An M12 nut, 18 mm across flats, holds an aluminium pump rotor on its steel shaft at 27,000 rpm. Design what goes between nut and rotor.

Take the rotor's seat as datum; it is the floor of a well 46 mm across and 20 mm deep, with a 14 mm bore. The shaft's ground land, 14.012 mm, stands 2.5 mm above that seat. Beyond it the shaft steps down, and full M12 thread begins at 7 mm.

The whole rotor may be out of balance by only 2.4 g mm, and your part should use little of that, also after it has been taken off and refitted. It runs in clean vacuum. One is fitted to each pump, 40 a year.

Balance decides this part. A common washer that passes over the land has a 15 mm bore and could lie 0.5 mm off; at this part's 16 g that would be 8 g mm, over three times the whole allowance. So the bore is 14.03 mm and sits on the ground land. Held within 0.02 mm, the washer costs about 0.3 g mm, and it returns to nearly the same place after service.

It is 7 mm thick, so the nut starts exactly where full thread begins. An outside of 24 mm covers the nut's corners and spreads its clamping over about 300 mm² of the softer aluminium. It leaves 11 mm to the well's wall for a socket.

Spinning stresses it to less than 10 MPa. I turn it from 303, which cuts cleanly, with outside, bore and one face in a single chucking so that they run true.

The part in build123d (millimetres):

```python
"""Rotor washer."""

from types import SimpleNamespace as Sizes
from build123d import *

ROTOR_WASHER = Sizes(d=24, bore=14.03, t=7, pilot=2.5)  # the upper land centres it within 0.02, which is 0.3 g mm of the 2.4 allowed


def outline(points, plane=Plane.XY):
    """A closed outline; a third number rounds that corner."""
    if sum(a[0] * b[1] - b[0] * a[1] for a, b in zip(points, points[1:] + points[:1])) < 0:
        points = points[::-1]
    with BuildSketch(plane) as sketch:
        Polygon(*[p[:2] for p in points], align=None)
        for u, v, radius in (p for p in points if len(p) > 2):
            fillet(sketch.vertices().sort_by_distance((u, v, 0))[0], radius)
    return sketch.sketch


def turned(profile):
    """The half section (r, z) of a round piece."""
    return outline(profile, Plane.XZ)


def steps(*rows):
    """A stepped outline (r, z) from rows of diameter, from, to."""
    return [point for d, z0, z1 in rows for point in ((d / 2, z0), (d / 2, z1))]


def round_piece(profile):
    with BuildPart() as piece:
        revolve(turned(profile), Axis.Z)
    return piece.part


d = ROTOR_WASHER.d
bore = ROTOR_WASHER.bore
length = ROTOR_WASHER.t

result = round_piece(steps((d, 0, length), (bore, length, 0)))
```
